Each load wheel of a driverless lift truck turns in the end of a hollow leg. A cover has to keep feet and debris off the tyre and close the leg's end.
1. Wheel: 260 mm across and 100 mm wide, with its axle 130 mm above the floor. Its tyre spans from 435 to 535 mm from the truck's centreline.
2. The leg's inner plate and outer plate are both cut to a radius of 145 mm about the axle. The cover is welded to both, and its outside follows that radius.
3. It spans from the inner plate's outer face, 425 mm from the truck's centreline, to the truck's flank at 530 mm.
4. It must cover the wheel from level with the axle in front, over the top, and down behind to just above the leg's underside, 45 mm over the floor.
5. Knocks from pallets are likely.
6. 400 a year.

A constant radius lets me roll a straight strip from end to end, with no press tool. The strip is S355, 5 mm thick and 110 mm wide, laser-cut and then rolled to 145 mm outside. That leaves 140 mm inside, so the tyre has 10 mm of air all round.

The width follows the tyre, which reaches 535 mm from the centreline. A strip of 105 mm would stop at the flank, at 530 mm, and leave 5 mm of turning tread standing out where a shoe can touch it. At 110 mm the strip ends level with the tyre: 425 + 110 = 535 mm. The truck gets no wider, since the tyre already stands out that far. But this misses point 3, which ends the cover at the flank, so its 530 mm has to be changed to 535 mm, with the buyer's agreement, before the strip is cut.

The arc is 215°. It starts level with the axle in front and ends 35° below it at the back, at 130 − 145 × sin 35° = 47 mm over the floor, which is just above the leg's underside. Along the middle of its thickness the strip is 142.5 × 3.75 rad = 535 mm long.

The long edges and the ends are broken by 0.3 mm, since this is where a shoe or a hand meets the leg.

The part in FreeCAD (millimetres):

```python
"""Fender. The origin is on the wheel's axle, at the middle of the cover's width; x points forward, y up and z to the truck's right."""

import FreeCAD as App
import Part
from FreeCAD import Vector

EDGE_BREAK = 0.3  # cut edges that a hand meets are ground back by this before painting
TYRE_OUT = 535  # the tyre's outer side, from the truck's centreline; the cover ends level with it
LEG_T = 10
FENDER_R, FENDER_T, FENDER_ARC = 145, 5, 215
LEG_Y = (415, 415 + LEG_T)


def about(middle, size):
    return middle - size / 2, middle + size / 2


def break_edges(piece, sides):
    """Chamfers the outline and the openings on these faces of a piece."""
    return piece.makeChamfer(EDGE_BREAK, [edge for side in sides for edge in side.Edges])


def pane(x, z):
    return Part.Face(Part.makePolygon([
        Vector(x[0], 0, z[0]),
        Vector(x[0], 0, z[1]),
        Vector(x[1], 0, z[1]),
        Vector(x[1], 0, z[0]),
        Vector(x[0], 0, z[0]),
    ]))


profile = pane((FENDER_R - FENDER_T, FENDER_R), about(0, TYRE_OUT - LEG_Y[1]))
fender = profile.revolve(Vector(0, 0, 0), Vector(0, 0, 1), FENDER_ARC)
fender = break_edges(fender, [face for face in fender.Faces if isinstance(face.Surface, Part.Cylinder)])

result = fender
Part.show(result)
```
